One of these moves each jaw of a robot's gripper; both are the same part, 400 a year.

Lengths are from the jaw's gripping face, outward positive. Widths are from the pinion's axis, on which the gripping faces meet.
- Pinion: module 0.8, 20 teeth, 20° pressure angle; about 7.5 mm of its face meets the rack. Its motor gives 4.5 N m at its peak, shared by both racks.
- Guide: an aluminium T-slot 100 mm long, centred on the pinion, 16 wide and 8 high, its middle 15 mm from the axis. Its throat is 7 wide through a 6 mm lip.
- Finger carrier: slides 0.2 mm outside the lip, held by two M3 × 8 screws through 4 mm, at −3 and −14.
- Stroke 46 mm from closed. A fixed 3 mm pin, 6 mm outward and 19.5 mm to the side of the axis, reaches 2.1 mm into the slot and must end the stroke both ways.
- Grip force 140 N, up to 72 mm beyond the slot's middle.

Teeth, slide and finger mount move as one, so they are one piece, milled from square C45 bar with cut teeth and blackened. The teeth carry the guide's friction on top of the grip force; at the motor's peak each rack takes 4500 / (2 × 8) = 281 N. Steel suits the small teeth: 281 / (7.5 × 0.8 × 0.4) = 117 MPa at the root, about a third of C45's yield.

The body is 15.5 × 7.9 mm in the 16 × 8 slot. It is 66 long, from −53.5 to 12.5, so 57.5 mm stay guided when the jaw is fully open. That length resists the tipping by a grip force 72 mm away. Twenty-three tooth gaps, from −50.3 to 5.03, cover the stroke to both ends. With only twenty-two, ending at 2.5, a pinion tooth would meet the uncut bar about 0.1 mm before the jaw is closed, and at closed it would dig in by 0.07 mm. The tooth after that one needs no gap: at closed it reaches 8.8 × cos 52.3° = 5.4 mm toward the bar, which starts at 7.2.

A 6.9 mm stem runs the full length through the throat and guides the rack sideways. It ends 0.2 mm outside the lip, so the carrier clamps on the stem and never drags on the guide. Its M3 threads are 6 deep.

A groove 49.1 long and 3.4 wide runs over the stop pin: 49.1 − 3 = 46.1 mm of travel. At 2.5 deep it clears the pin's end.

CAD program (CadQuery, mm):

```python
"""Rack. x = 0 is the gripping face, y = 0 the pinion's axis; the slot's floor is at z = 118, and the stem points to +Z."""

import math
import cadquery as cq

head_z = 112
head_t = 20
slot_y, slot_w, slot_z, slot_h, stem_w, slide_play = 15, 16, 118, 8, 7, 0.1
pinion_module = 0.8
pinion_teeth = 20
backlash = 0.04
pinion_r = pinion_module * pinion_teeth / 2
jaw_travel = 46
rack_from, rack_to, rack_gaps = -53.5, 12.5, 23  # the outermost gap clears the pinion when the jaw is closed
stop_x, stop_y = 6, 19.5  # the fixed stop pin, from the pinion's axis
carrier_screws = (-14, -3)
carrier_z = head_z + head_t + 0.2


def tapped(size, drill, pitch, thread):
    """A blind tapped hole, down from the origin; thread is the depth of its full thread."""
    r, depth = drill / 2, thread + 3 * pitch
    return (
        cq.Workplane("XZ")
        .polyline([(0, 0), (size / 2, 0), (size / 2, -thread), (r, -thread), (r, -depth), (0, -depth - 0.6 * r)])
        .close()
        .revolve(360, (0, 0), (0, 1))
    )


rack_top, rack_under = slot_z + slide_play / 2, slot_z + slot_h - slide_play / 2
rack_tips, rack_back = pinion_module - pinion_r, 0.3 - slot_y - slot_w / 2
rack_pitch = math.pi * pinion_module

lean, mid, length = math.tan(math.radians(20)), (rack_from + rack_to) / 2, rack_to - rack_from
half, root = rack_pitch / 4 + backlash / 2, 1.25 * pinion_module

body = cq.Workplane("XY", origin=(mid, rack_back, rack_top)).box(
    length, rack_tips - rack_back, rack_under - rack_top, centered=(True, False, False)
)
stem = cq.Workplane("XY", origin=(mid, -slot_y, rack_top)).box(
    length, stem_w - slide_play, carrier_z - rack_top, centered=(True, True, False)
)

gap_profile = [
    (root * lean - half, -root),
    (half - root * lean, -root),
    (half + root * lean, root),
    (-half - root * lean, root),
    (root * lean - half, -root),
]
gap_sketch = cq.Sketch().push([((2 - k) * rack_pitch, 0) for k in range(rack_gaps)]).polygon(gap_profile)
gaps = cq.Workplane("XY", origin=(0, -pinion_r, rack_top)).placeSketch(gap_sketch).extrude(slot_h)

stop_groove = (
    cq.Workplane("XY", origin=(stop_x - jaw_travel / 2, -stop_y, rack_top))
    .slot2D(jaw_travel + 3.1, 3.4)
    .extrude(2.5)
)

result = body.union(stem).cut(gaps).cut(stop_groove)
for x in carrier_screws:
    result = result.cut(tapped(3, 2.5, 0.5, 6).translate((x, -slot_y, carrier_z)))
```
